A flat cable, 25 mm wide, rolls along a robot's bridge and ends at a moving carriage. It needs something on the carriage to be tied to, so that its plug takes no pull. The same piece should hold one corner of the carriage's circuit board.

- Datum: the board's outer face, at the corner hole, which is 3.2 mm in diameter.
- Beneath: the board, 1.6 mm thick, a 5 mm spacer with a 6 mm outside diameter, then the 8 mm aluminium carriage plate with an M3 thread.
- The cable stands on edge to the board; its middle runs 36.4 mm out from the datum.
- Pull from the cable: about 2 N sideways, reversing with every move.
- It must not work loose, and its surface must not chafe the cable.
- Quantity: 200 a year.

One piece can be both screw and post: a 6 mm round bar with an M3 thread at its end. The threaded end is 12 mm long: 1 mm of relief and 11 mm of thread. Board and spacer take 6.6 mm of it, and 5.4 mm is left in the carriage plate.

The cable's edges lie 23.9 and 48.9 mm out, so the post is 50 mm long. Its end is lightly chamfered. Ground stainless bar gives the cable a smooth, round surface without any finishing.

The pull bends the post's foot with 2 × 36.4 = 73 N mm. The 6 mm shoulder bears on the board over the spacer, so the clamping force takes this, not the thread. A relief at the shoulder gives the threading tool its run-out.

A 1.6 mm cross hole takes a pin for tightening. It lies 16.7 mm out, short of the cable, so its edge can't chafe it. Thread locker keeps the post from turning.

CAD program (CadQuery, mm):

```python
"""Cable post."""

import cadquery as cq

PITCH = {2: 0.4, 2.5: 0.45, 3: 0.5, 4: 0.7, 5: 0.8, 6: 1}
TOMMY_HOLE = 1.6
CABLE_POST_L = 50


def stud(d, length, m, thread):
    """A round pillar on z = 0, with a threaded end below it and a relief at the shoulder."""
    root = m / 2 - 0.7 * PITCH[m]
    return (
        cq.Workplane("XZ")
        .polyline([
            (0, -thread),
            (root, -thread),
            (m / 2, m / 2 - root - thread),
            (m / 2, -1),
            (root, -1),
            (root, 0),
            (d / 2, 0),
            (d / 2, length - 0.3),
            (d / 2 - 0.3, length),
            (0, length),
        ])
        .close()
        .revolve(360, (0, 0), (0, 1))
    )


post = stud(6, CABLE_POST_L, 3, 12)
tommy_hole = (
    cq.Workplane("XZ", origin=(0, 0, CABLE_POST_L / 3))
    .circle(TOMMY_HOLE / 2)
    .extrude(6, both=True)
)

result = post.cut(tommy_hole)
```
